A suspension arm on our tracked robot must swing freely while its M4 pivot screw is fully tight. Please design the piece that makes this possible.

Stack, outward from the outer face of a flat frame plate:
- thrust washer, 14 mm outside, 7.1 mm bore, 1.5 mm thick
- aluminium arm, 1.9 mm thick, hole 7.00 mm
- thrust washer, 11 mm outside, 7.1 mm bore, 0.5 mm thick
- head of the M4 screw, 7 mm across

The arm swings 24° and carries a tipping moment of up to 450 N mm from its overhung wheel. It may tip by 1° at most. The pivot is greased and runs dry of water. Yearly need: 8,000.

The screw has to clamp something longer than the moving stack. A flanged bush does that: its plain end bears on the frame, and its flange retains the outer washer under the screw's head.

Washers and arm add up to 3.9 mm. I leave 4.01 mm between frame and flange, so the arm has 0.11 mm of end play. It tips by 0.11 / (7 + 5.5) = 0.5 degrees before the washers' edges stop it. The 6.94 mm journal has 0.06 mm of play in the arm; alone it would allow 1.8 degrees, so the faces do the guiding.

That holds at nominal sizes only. The arm's sheet may be off by some 0.08 mm and each washer by 0.05 mm, 0.18 mm in all: with one fixed length, a thick stack binds when the screw is tight, and a thin one tips by 0.29 / 12.5, or 1.3 degrees. So the length follows the stack. Before the bushes are turned, the batch of finished arms and washers is measured, and the length from plain end to flange is that stack plus 0.11 mm, within 0.03 mm. The program takes the measured thicknesses. The 1 degree limit allows 12.5 x tan 1° = 0.218 mm of end play, so this leaves nearly 0.08 mm either way for scatter within the batch. A batch that scatters more is sorted by thickness, and each lot gets its own length.

The flange is 11 mm across, like its washer, and 1 mm thick, for 5.01 mm overall with a 3.9 mm stack. The bore is 4.1 mm. Brass C360 runs well against aluminium with grease and turns quickly; journal, shoulder and bore come from one chucking, so they are true to each other. A 0.3 mm chamfer leads the arm on.

Under the screw's head the bore has a 0.4 mm chamfer, 4.9 mm across. The fillet under an M4 cap screw's head reaches up to 4.7 mm across, so on a sharp 4.1 mm edge the head would sit on that edge instead of flat on the flange.

The part in build123d (millimetres):

```python
"""Pivot bush. The flange, under the screw's head, at z = 0; the other end bears on the frame."""

from build123d import *

SHEET = 1.9  # the stock nearest 2 mm
LEAD_IN = 0.3
PIVOT_BORE, BUSH_PLAY, ARM_PLAY = 7, 0.06, 0.055  # the arm's play is on each side
BUSH_FLANGE_D, BUSH_FLANGE_T, BUSH_BORE = 11, 1, 4.1
HEAD_RELIEF = 0.4  # clears the fillet under the screw's head, up to 4.7 across
INNER_THRUST_T = 1.5
OUTER_THRUST_T = 0.5
# For each batch, SHEET and the two washers take their measured thicknesses; plain end to flange is turned within 0.03
BUSH_L = INNER_THRUST_T + SHEET + 2 * ARM_PLAY + OUTER_THRUST_T + BUSH_FLANGE_T
BASE = (Align.CENTER, Align.CENTER, Align.MIN)

with BuildPart() as bush:
    Cylinder(BUSH_FLANGE_D / 2, BUSH_FLANGE_T, align=BASE)
    Cylinder((PIVOT_BORE - BUSH_PLAY) / 2, BUSH_L, align=BASE)
    chamfer(bush.edges().filter_by(GeomType.CIRCLE).sort_by(Axis.Z)[-1], LEAD_IN)
    Hole(BUSH_BORE / 2)
    chamfer(bush.edges().filter_by(GeomType.CIRCLE).group_by(Axis.Z)[0].sort_by(SortBy.RADIUS)[0], HEAD_RELIEF)

result = bush.part
```
